- Keeps a lighter's pivot pin in its two posts, and can be removed for repair.
- Pin: 2.74 mm across and 11.0 mm long under its own head, which rests on the first post. The free end is tapped M1.6 x 0.35 for 3.7 mm and drilled 4.8 mm deep.
- The posts measure 10.8 mm over their outer faces and have 2.8 mm bores.
- Tightening it must not squeeze the posts, because the parts between them have to turn freely.
- It may stand at most 1.9 mm beyond the pin's end.
- Only small sideways forces act along the pin.
- Visible, touched by fingers and carried in a pocket.
- 200,000 a year.

The pin is 0.2 mm longer than the posts are wide, so a flat-bottomed head can tighten on the pin's end and still leave the posts free. At 3.6 mm across, the head overlaps the 2.8 mm bore by 0.4 mm all round, which stops the pin drawing out.

The shank is M1.6, 3 mm long, and ends 0.7 mm before the tapped depth, so the head always seats first. A thin neck one pitch long under the head keeps the thread's run-out from holding it off.

Fingers touch this screw, so the head is a smooth dome, 1.2 mm high with a 0.3 mm rim, and within the 1.9 mm allowed. Its slot is 0.5 mm wide and 0.7 mm deep. It is cold-headed from C10C steel, slotted, thread-rolled and nickel plated.

CAD program (FreeCAD, mm):

```python
"""Pivot screw."""

import FreeCAD as App
import Part
from FreeCAD import Vector

HEAD_D = 3.6
HEAD_H = 1.2
HEAD_RIM = 0.3
SLOT_W = 0.5
SLOT_DEPTH = 0.7
PIVOT_M = 1.6
PIVOT_PITCH = 0.35
PIVOT_SCREW_L = 3


def relief_d(d, pitch):
    return d - 1.3 * pitch


def slotted_dome():
    rise = HEAD_H - HEAD_RIM
    radius = ((HEAD_D / 2) ** 2 + rise**2) / (2 * rise)
    slot = Part.makeBox(
        2 * HEAD_D, SLOT_W, HEAD_H, Vector(-HEAD_D, -SLOT_W / 2, HEAD_H - SLOT_DEPTH)
    )
    ball = Part.makeSphere(radius, Vector(0, 0, HEAD_H - radius))
    return Part.makeCylinder(HEAD_D / 2, HEAD_H).common(ball).cut(slot)


head = slotted_dome()
d = PIVOT_M
pitch = PIVOT_PITCH
length = PIVOT_SCREW_L

relief = Part.makeCylinder(relief_d(d, pitch) / 2, pitch, Vector(0, 0, -pitch))
shank = Part.makeCylinder(d / 2, length - pitch, Vector(0, 0, -length))

result = head.multiFuse([relief, shank]).removeSplitter()
Part.show(result)
```
